Below a machine's deck a toothed belt runs between two pulleys, and fingers and loose cables must be kept out of it from underneath. Take the large pulley's axis and the deck's underside as datum. That pulley is 117.4 mm across its flanges, and its end screw reaches 111 mm down. The small pulley is 182.4 mm to the right on a gearbox, whose 92 mm square plate, screw heads included, ends 116 mm down; the 60 mm square gearbox and motor go on downwards from there, with sockets that reach 36 mm forward of their axis. Two M6 threaded posts end 120 mm down, 70 mm left and 242 mm right of the datum axis. A frame rail has its rear face 62 mm in front of the axis and its underside 45 mm down. The cover must come off without unbolting the drive. Indoors, five a year.

A shallow tray hung on the two posts does the job: one laser-cut blank of 1.5 mm galvanised steel and four folds. The zinc saves painting a part that nobody sees. The corners stay open, so there is no welding.

The tray is 340 × 128 mm outside. Its 125 mm inner width leaves 3.8 mm on each side of the large pulley, and the floor lies 9 mm below the end screw. Side and rear walls rise to 3 mm below the deck. The front wall would run into the frame rail, so it is only 74.5 mm high and stops 2 mm under the rail.

A 72 × 70 mm window passes the motor with its sockets, so the tray drops straight down once two M6 screws are out and the motor's plugs are pulled. The window sits 3 mm forward of the motor's axis because the sockets face that way. In place, the gearbox's body fills most of it.

CAD program (CadQuery, mm):

```python
"""Belt cover. Its origin is the middle of the floor's underside, 86 mm right of the large pulley's axis and 121.5 mm below the deck's underside; +y points to the rear."""

import cadquery as cq

CLEAR = {3: 3.4, 4: 4.5, 5: 5.5, 6: 6.6, 8: 9}  # ISO 273 medium
GRID = 45
LEG_TOP = 995
DIAL_AT = (600, 330)
DIAL_CENTRES = 182.4
DIAL_MOTOR_AT = (DIAL_AT[0] + DIAL_CENTRES, DIAL_AT[1])
COVER, COVER_T, COVER_X, COVER_PITCH, COVER_SPACER = (340, 128), 1.5, 686, 312, 120  # the tray round the dial's belt
COVER_Z = LEG_TOP - COVER_SPACER - COVER_T
COVER_WALL, COVER_FRONT = LEG_TOP - 3 - COVER_Z, LEG_TOP - GRID - 2 - COVER_Z  # up to the deck, and up to the front bearer
COVER_WINDOW, COVER_WINDOW_AT = (72, 70), (DIAL_MOTOR_AT[0] - COVER_X, -3)  # passes the motor and its sockets; the gearbox's square flange fills most of it


def channel(plane, width, walls, length):
    """A U of cover sheet with its floor on z = 0, and walls of these two heights."""
    bend = 2 * COVER_T
    return (
        cq.Workplane(plane)
        .moveTo(-width / 2, walls[0])
        .vLineTo(bend)
        .tangentArcPoint((bend, -bend))
        .hLineTo(width / 2 - bend)
        .tangentArcPoint((bend, bend))
        .vLineTo(walls[1])
        .hLine(-COVER_T)
        .vLineTo(bend)
        .tangentArcPoint((-COVER_T, -COVER_T))
        .hLineTo(-width / 2 + bend)
        .tangentArcPoint((-COVER_T, COVER_T))
        .vLineTo(walls[0])
        .close()
        .extrude(length / 2, both=True)
    )


COVER_FLOOR = [side - 4 * COVER_T for side in COVER]


def cover_openings():
    window = (
        cq.Workplane("XY", origin=(*COVER_WINDOW_AT, 0))
        .rect(*COVER_WINDOW)
        .extrude(COVER_T)
        .edges("|Z")
        .fillet(3)
    )
    holes = cq.Workplane("XY").rarray(COVER_PITCH, 1, 2, 1).circle(CLEAR[6] / 2).extrude(COVER_T)
    return window.union(holes)


cover = (
    channel("YZ", COVER[1], (COVER_FRONT, COVER_WALL), COVER_FLOOR[0])
    .union(channel("XZ", COVER[0], (COVER_WALL, COVER_WALL), COVER_FLOOR[1]))
    .cut(cover_openings())
)

result = cover
```
